- Rear half of the housing for a touch display on a robot's chest.
- Datum: the middle of the joint with the front half; x across, y up, depth backward.
- Front half: printed plastic, 245 × 165 mm with 6 mm corners. It has M3 threaded inserts, 6 mm long, at (±117, ±77), and holds the display.
- Mount behind: a hollow square post, 86 mm inside, with M4 screws on a 75 mm square centred at y 8. The display's cables run through it.
- Load: 100 N pressed on the front, at worst at its side edge.
- M3 × 12 screws are in stock for the joint.
- Indoors, painted, 100 a year.

At this volume a shallow tray is printed in ABS, filled and painted. It is 10 mm deep with 2 mm walls and floor, and its outer edge is chamfered 1 mm.

Four full-depth bosses of 11 mm carry M4 inserts on the mount's 75 mm square. A push at the side edge levers on the near pair and pulls the far pair: 100 × 85 / 75 = 113 N, or 57 N an insert. At that edge's lower end, 90.5 mm below the mount's middle, it pulls the upper far insert by a further 100 × 90.5 / (2 × 75) = 60 N, so one insert must hold 117 N. Over the wall of the 5 mm hole, along the insert's 6 mm, that is 1.2 MPa, which ABS bears easily. A 56 mm hole between them passes the cables.

Two prints of this length shrink unequally. The corner holes are therefore slots, 3.6 × 4.2 mm, pointing to the middle. They give an M3 screw 0.6 mm each way along the 140 mm half-diagonal, about 0.4%. Counterbores of 7 mm, 4 mm deep, sink the heads and leave 6 mm of plastic, so a 12 mm screw fills the 6 mm insert.

The part in FreeCAD (millimetres):

```python
"""Screen back. z points forward and starts at the front half's face: the joint lies at z = -10, the outside of the floor at z = -20."""

import math
import FreeCAD as App
import Part
from FreeCAD import Vector

VESA = 75
SCREEN = (245, 165, 6)
SCREEN_HALF_T = 10
SCREEN_WALL = 2
SCREEN_DROP = 8
SCREEN_SCREWS = (117, 77)
SCREEN_SLOT, SCREEN_COUNTERBORE, SCREEN_BOSS_D = (4.2, 3.6), (7, 4), 10
INSERT_L = 6
UP = Vector(0, 0, 1)


def both(*spots):
    """Each place, on the right and on the left."""
    return [(side * x, y) for x, y in spots for side in (1, -1)]


def four(x, y, at=(0, 0)):
    return [(at[0] + a, at[1] + b) for a, b in both((x, y), (x, -y))]


def cylinders(spots, d, z, height):
    """Upright cylinders standing on z, their seams turned away from the middle."""
    shapes = []
    for x, y in spots:
        cylinder = Part.makeCylinder(d / 2, height, Vector(x, y, z))
        cylinder.rotate(Vector(x, y, z), UP, math.degrees(math.atan2(y, x)))
        shapes.append(cylinder)
    return shapes


def insert_holes(spots, m, z):
    return cylinders(spots, m + 1, z, INSERT_L + 2)


def rounded_block(size, z, height):
    """A rounded rectangle (width, height, radius), raised from z."""
    w, h, r = size
    block = Part.makeBox(w, h, height, Vector(-w / 2, -h / 2, z))
    return block.makeFillet(r, [e for e in block.Edges if e.BoundBox.ZLength > height / 2])


def slot(x, y, z, height):
    """A slot that points away from the middle, raised from z."""
    r = SCREEN_SLOT[1] / 2
    a = SCREEN_SLOT[0] / 2 - r
    wire = Part.Wire([
        Part.LineSegment(Vector(-a, -r, 0), Vector(a, -r, 0)).toShape(),
        Part.Arc(Vector(a, -r, 0), Vector(a + r, 0, 0), Vector(a, r, 0)).toShape(),
        Part.LineSegment(Vector(a, r, 0), Vector(-a, r, 0)).toShape(),
        Part.Arc(Vector(-a, r, 0), Vector(-a - r, 0, 0), Vector(-a, -r, 0)).toShape(),
    ])
    shape = Part.Face(wire).extrude(Vector(0, 0, height))
    shape.rotate(Vector(0, 0, 0), UP, math.degrees(math.atan2(y, x)))
    shape.translate(Vector(x, y, z))
    return shape


VESA_HOLES = four(VESA / 2, VESA / 2)

SCREEN_ROOM = (SCREEN[0] - 2 * SCREEN_WALL, SCREEN[1] - 2 * SCREEN_WALL, SCREEN[2] - SCREEN_WALL)

outer = -2 * SCREEN_HALF_T
vesa = [(x, y + SCREEN_DROP) for x, y in VESA_HOLES]
screws = four(*SCREEN_SCREWS)

back = rounded_block(SCREEN, outer, SCREEN_HALF_T)
back = back.makeChamfer(1, [e for e in back.Edges if abs(e.CenterOfMass.z - outer) < 0.01])
back = back.cut(rounded_block(SCREEN_ROOM, outer + SCREEN_WALL, SCREEN_HALF_T - SCREEN_WALL))

bosses = cylinders(screws, SCREEN_BOSS_D, outer + 1, SCREEN_HALF_T - 1)
bosses += cylinders(vesa, 11, outer, SCREEN_HALF_T)
back = back.multiFuse(bosses).removeSplitter()

holes = [slot(x, y, outer, SCREEN_HALF_T) for x, y in screws]
holes += cylinders(screws, SCREEN_COUNTERBORE[0], outer, SCREEN_COUNTERBORE[1])
holes += insert_holes(vesa, 4, outer)
holes += cylinders([(0, SCREEN_DROP)], 56, outer, SCREEN_HALF_T)
for hole in holes:
    back = back.cut(hole)

result = back.removeSplitter()
Part.show(result)
```
